Between the second and third hinges of a robotic finger, one link joins two neighbours that both end in tongues. It works inside a soft skin and is often damp.

With the lower pin as origin, z along the link and x toward the palm:
- both tongues are 4.6 mm wide, with a 3.4 mm nose radius, and turn on pins parallel to y at z = 0 and z = 19;
- each tongue stands on flat shoulders 3 mm from its pin, which fall away from it at 45° beyond x = 2.8;
- the pins are coiled spring pins, 1 × 10 mm, which must stay fixed in this link and not stand out into the skin;
- each hinge turns 60° toward +x from straight, and this link meets the shoulders at both ends, under 0.1 N m;
- two 0.3 mm lines run through at x = ±3.4, with up to 17 N in one;
- the skin's bore is 9.9 mm, and the skin must stay in place along the link.

Make 20 a year.

Since both neighbours bring tongues, this link has cheeks at both ends. Each slot is 5 mm wide, for 0.2 mm of side gap, and its floor lies 3.8 mm from the pin, 0.4 mm beyond the tongue's nose.

The pins press into drilled 1 mm holes. A coiled pin yields, so the resin doesn't split. Flats 10 mm apart let it lie flush, with 2.35 mm held in each cheek, inside a lead-in of 0.15 mm.

The cheeks reach 2.8 mm round the pin. Their square back edge stops the hinge when straight, and their slanted palm edge stops it at 60°. The slot's floor falls away at 45° on the palm side, which gives the folding skin somewhere to go.

Between the slots the body is 10.5 mm round, 0.3 mm over the skin's bore in radius, with a groove 0.5 mm deep for the skin to key into. Two 1 mm channels carry the lines. Resin printing, upright, makes all this without a tool and lets the channels drain.

The model, in CadQuery:

```python
"""Middle link."""

import math
import cadquery as cq

BONE_D = 10.5
MIDDLE_LENGTH = 19
FULL_BEND = 60  # from the stop on the back to the stop on the palm side
SHOULDER, SLOT_FLOOR = 3, 3.8  # from the pivot
TONGUE_W = 4.6
HINGE_GAP = 0.2
HINGE_RIM_R = 0.2
PIN_D = 1
PIN_LENGTH = 10
PIN_LEAD_IN = 0.15
PIN_FLAT_D = 3.6  # for the ram and the anvil
STOP_X, FLOOR_BEVEL_X = 2.8, 4.2
CHANNEL_D, CHANNEL_X = 1, 3.4  # wire channels on the back and the palm side
CHANNEL_FLARE, FLARE_DEPTH, FLARE_R = 0.4, 1.5, 3  # their mouths are trumpets
MOUTH_Z = 4.6  # from a pivot to the mouths of the palm-side channel
GROOVE_W, GROOVE_DEPTH = 1.8, 0.5  # round the middle of a link; the skin keys into it
PAD_START = 6


def knuckle_outline(radius, first, last):
    """A link's end from the side: square on the back, round under the pivot, slanted on the palm side."""
    start, middle, end = (
        (radius * math.sin(math.radians(a)), -radius * math.cos(math.radians(a)))
        for a in (first, (first + last) / 2, last)
    )
    back_x = start[0] - BONE_D * math.cos(math.radians(first))
    back_z = start[1] - BONE_D * math.sin(math.radians(first))
    return (
        cq.Workplane("XZ")
        .moveTo(*start)
        .threePointArc(middle, end)
        .polarLine(BONE_D, last)
        .hLineTo(back_x)
        .lineTo(back_x, back_z)
        .close()
    )


def channel_mouth():
    """The flare of a wire channel that runs up from the origin."""
    return (
        cq.Workplane("XZ")
        .moveTo(CHANNEL_D / 2 + CHANNEL_FLARE, 0)
        .radiusArc((CHANNEL_D / 2, FLARE_DEPTH), FLARE_R)
        .lineTo(0, FLARE_DEPTH)
        .lineTo(0, 0)
        .close()
        .revolve(360, (0, 0, 0), (0, 1, 0))
    )


def pin_hole(d, width):
    """A hole across a link of that width, with a lead-in at both ends."""
    flare = d / 2 + PIN_LEAD_IN + HINGE_GAP
    end, lead_in = width / 2 + HINGE_GAP, width / 2 - PIN_LEAD_IN
    return (
        cq.Workplane("XY")
        .polyline([(0, -end), (flare, -end), (d / 2, -lead_in), (d / 2, lead_in), (flare, end), (0, end)])
        .close()
        .revolve(360, (0, 0, 0), (0, 1, 0))
    )


def palm_relief(x, z):
    """What is cut from a link's lower end beyond x, rising at 45 degrees from z: room for the skin's fold, and the mouth of the palm-side channel."""
    reach = BONE_D / 2 + HINGE_GAP
    fold = (
        cq.Workplane("XZ")
        .polyline([(x, z), (x, -reach), (reach, -reach), (reach, z + reach - x)])
        .close()
        .extrude(reach, both=True)
    )
    mouth_w = CHANNEL_D + 2 * CHANNEL_FLARE
    slot = (
        cq.Workplane("XY", origin=(0, 0, MOUTH_Z))
        .center(CHANNEL_X + BONE_D / 8, 0)
        .slot2D(BONE_D / 4 + mouth_w, mouth_w)
        .extrude(-BONE_D)
    )
    return fold.union(slot).union(channel_mouth().translate((CHANNEL_X, 0, MOUTH_Z)))


def cheek_cut():
    """What is cut from a link's lower end to leave two cheeks. They meet the next shoulder at both ends of the range."""
    slot = TONGUE_W + 2 * HINGE_GAP
    back_rake, palm_rake = (math.degrees(math.atan(HINGE_GAP / x)) for x in (math.sqrt(BONE_D**2 - slot**2) / 2, STOP_X))
    outline = knuckle_outline(SHOULDER - HINGE_GAP, back_rake, FULL_BEND - palm_rake)
    floor = cq.Workplane("XY", origin=(0, 0, SLOT_FLOOR))
    return (
        floor.rect(BONE_D + 2, BONE_D + 2)
        .extrude(-BONE_D)
        .cut(outline.extrude(BONE_D, both=True))
        .union(floor.rect(BONE_D + 2, slot).extrude(-BONE_D))
        .union(channel_mouth().translate((-CHANNEL_X, 0, SLOT_FLOOR)))
        .union(palm_relief(FLOOR_BEVEL_X, SLOT_FLOOR))
    )


def pin_seat():
    """The tight hole through both cheeks, between two flats as far apart as the pin is long."""
    flat = cq.Workplane("XZ", origin=(0, -PIN_LENGTH / 2, 0)).circle(PIN_FLAT_D / 2).extrude(BONE_D / 2)
    return pin_hole(PIN_D, PIN_LENGTH).union(flat).union(flat.mirror("XZ"))


def far_end(part, length):
    return part.rotate((0, 0, 0), (1, 0, 0), 180).translate((0, 0, length))


def hinge_rims(link, pivots):
    """The edges where a hinge's cuts break out of the round body. They are rounded, so that they don't cut the skin."""

    def is_rim(edge):
        points = [edge.positionAt(t) for t in (0, 0.3, 0.7, 1)]
        on_body = all(math.isclose(math.hypot(p.x, p.y), BONE_D / 2, abs_tol=1e-3) for p in points)
        at_hinge = any(all(abs(p.z - z) < PAD_START - 0.1 for p in points) for z in pivots)
        return on_body and at_hinge and any(abs(p.y) > 1e-4 for p in points)

    return link.edges().filter(is_rim)


def bone(length, overhang):
    """The round body of a link, grooved at its middle."""
    r, middle = BONE_D / 2, length / 2
    return (
        cq.Workplane("XZ")
        .polyline([
            (0, -overhang), (r, -overhang), (r, middle - GROOVE_W / 2), (r - GROOVE_DEPTH, middle - GROOVE_W / 2 + GROOVE_DEPTH),
            (r - GROOVE_DEPTH, middle + GROOVE_W / 2 - GROOVE_DEPTH), (r, middle + GROOVE_W / 2), (r, length + overhang), (0, length + overhang),
        ])
        .close()
        .revolve(360, (0, 0, 0), (0, 1, 0))
    )


def channels(start, end):
    return (
        cq.Workplane("XY", origin=(0, 0, start))
        .pushPoints([(-CHANNEL_X, 0), (CHANNEL_X, 0)])
        .circle(CHANNEL_D / 2)
        .extrude(end - start)
    )


cheeks = cheek_cut()
seat = pin_seat()

link = (
    bone(MIDDLE_LENGTH, SLOT_FLOOR)
    .cut(cheeks)
    .cut(far_end(cheeks, MIDDLE_LENGTH))
    .cut(channels(0, MIDDLE_LENGTH))
)
link = hinge_rims(link, [0, MIDDLE_LENGTH]).fillet(HINGE_RIM_R)
link = link.cut(seat).cut(seat.translate((0, 0, MIDDLE_LENGTH)))

result = link
```
